The moving jaw of a spring-loaded phone clamp; one per set, 100,000 a year. It slides 20 mm up a flat housing and must not tilt and jam. Datum when shut: housing's lower edge y = 0, centreline x = 0, z toward the phone.

Inside the housing there is room from z = 1.6 to 7.4 between guides at x = ±28.4, down to y = 23. The front opening starts at y = 81, and the housing's edge there stops the jaw when shut. Two fixed 2.9 mm pins at x = ±15, y = 56 must stop it when open. A 5 mm coil spring lies on the centreline from y = 27 to a fixed rib at y = 73 to 75, and pushes the jaw shut with 4 N, rising to 14 N fully open.

The jaw presses on the phone through a foam pad, 50 x 13 x 3 mm, centred at z = 19.5. Users pull the jaw open with their fingers.

The phone pushes well above the slide, so the jaw wants to tip. Fully open, 14 N acts about 15 mm above the tongue's middle, or 210 N mm. I give the jaw a tongue that reaches down to y = 24. Even open, 37 mm of it stays in the housing, so the guiding forces are only about 6 N.

The tongue is 56.2 mm wide and 5.4 mm thick, with 0.2 mm of play above and below. Pockets thin it to a 1.6 mm floor, which keeps the ABS moulding light and flat. A window in the middle holds the spring, and its lower end takes the push. Two 3.3 mm slots run over the pins and end the travel at 20 mm.

The gripping bar rises to z = 28, enough to back the whole pad, and is hollow from below. Its rear top edge is bevelled for the fingers. The mould's gate goes on the tongue's free end, away from the sliding sides.

The model, in CadQuery:

```python
"""Clamp jaw."""

import math
import cadquery as cq

DRAFT = 0.6
BIG_BLEND = 0.8
PLATE_T = 9
PLATE_WALL = 1.6
JAW_HALF = 28
JAW_TOP = 28
JAW_FACE = 81
JAW_W = 8.5
JAW_TRAVEL = 20
JAW_BEVEL = (3.5, 7)
TONGUE_END, SPRING_FOOT, SPRING_L, SPRING_D, JAW_STOP_X, JAW_STOP_Y = 24, 27, 46, 5, 15, 56


def tan(degrees):
    return math.tan(math.radians(degrees))


def rib(x0, x1, y0, y1, root, tip, r=0.0, draft=DRAFT, edge=0.0):
    """A rib, block or pocket with these sizes at its tip; r rounds its corners and edge its tip."""
    more = abs(tip - root) * tan(draft)
    outline = cq.Sketch().rect(abs(x1 - x0) + 2 * more, abs(y1 - y0) + 2 * more)
    if r:
        outline = outline.vertices().fillet(r + more).reset()
    solid = (
        cq.Workplane("XY", origin=((x0 + x1) / 2, (y0 + y1) / 2, root))
        .placeSketch(outline)
        .extrude(tip - root, taper=draft)
    )
    return solid.faces(">Z" if tip > root else "<Z").edges().fillet(edge) if edge else solid


def oval(x, y, length, width, root, tip, draft=DRAFT, turn=0):
    """The same with round ends."""
    more = 2 * abs(tip - root) * tan(draft)
    return (
        cq.Workplane("XY", origin=(x, y, root))
        .slot2D(length + more, width + more, turn)
        .extrude(tip - root, taper=draft)
    )


low, high = PLATE_WALL + 0.2, PLATE_T - PLATE_WALL - 0.2
(wide, tall), back = JAW_BEVEL, JAW_FACE + JAW_W


def bevel(less):
    return (
        cq.Workplane("YZ", origin=(-JAW_HALF - 1, -less, 0))
        .polyline([(back - 2 * wide, JAW_TOP + tall), (back + wide, JAW_TOP - 2 * tall), (back + wide, JAW_TOP + tall)])
        .close()
        .extrude(2 * JAW_HALF + 2)
    )


bar = rib(0.2 - JAW_HALF, JAW_HALF - 0.2, JAW_FACE + 0.2, JAW_FACE + JAW_W - 0.3, low, JAW_TOP, 0.8, edge=0.6)
tongue = rib(-JAW_HALF - 0.1, JAW_HALF + 0.1, TONGUE_END, JAW_FACE + 2, low, high, 1)
hollow = (
    rib(1.8 - JAW_HALF, JAW_HALF - 1.8, JAW_FACE + 2, JAW_FACE + JAW_W - 2, low, JAW_TOP - 1.8)
    .cut(bevel(1.9))
    .edges("not <Z")
    .fillet(BIG_BLEND)
)
jaw = bar.cut(bevel(0)).union(tongue).cut(hollow)

# the tongue's pockets, the spring's window and the slots for the stops
for s in (-1, 1):
    jaw = jaw.cut(
        rib(s * (SPRING_D / 2 + 1.8), s * (JAW_HALF - 1.6), TONGUE_END + 1.8, JAW_FACE - 2, high + 1, low + 1.6, 1, edge=BIG_BLEND)
    )
jaw = jaw.cut(
    rib(-SPRING_D / 2 - 0.2, SPRING_D / 2 + 0.2, SPRING_FOOT + 0.03, SPRING_FOOT + SPRING_L + 3, high + 1, low - 0.1)
)
for s in (-1, 1):
    jaw = jaw.cut(
        oval(s * JAW_STOP_X, JAW_STOP_Y - JAW_TRAVEL / 2 + 0.5, JAW_TRAVEL + 3.94, 3.3, high, low - 0.1, turn=90)
    )

result = jaw
```
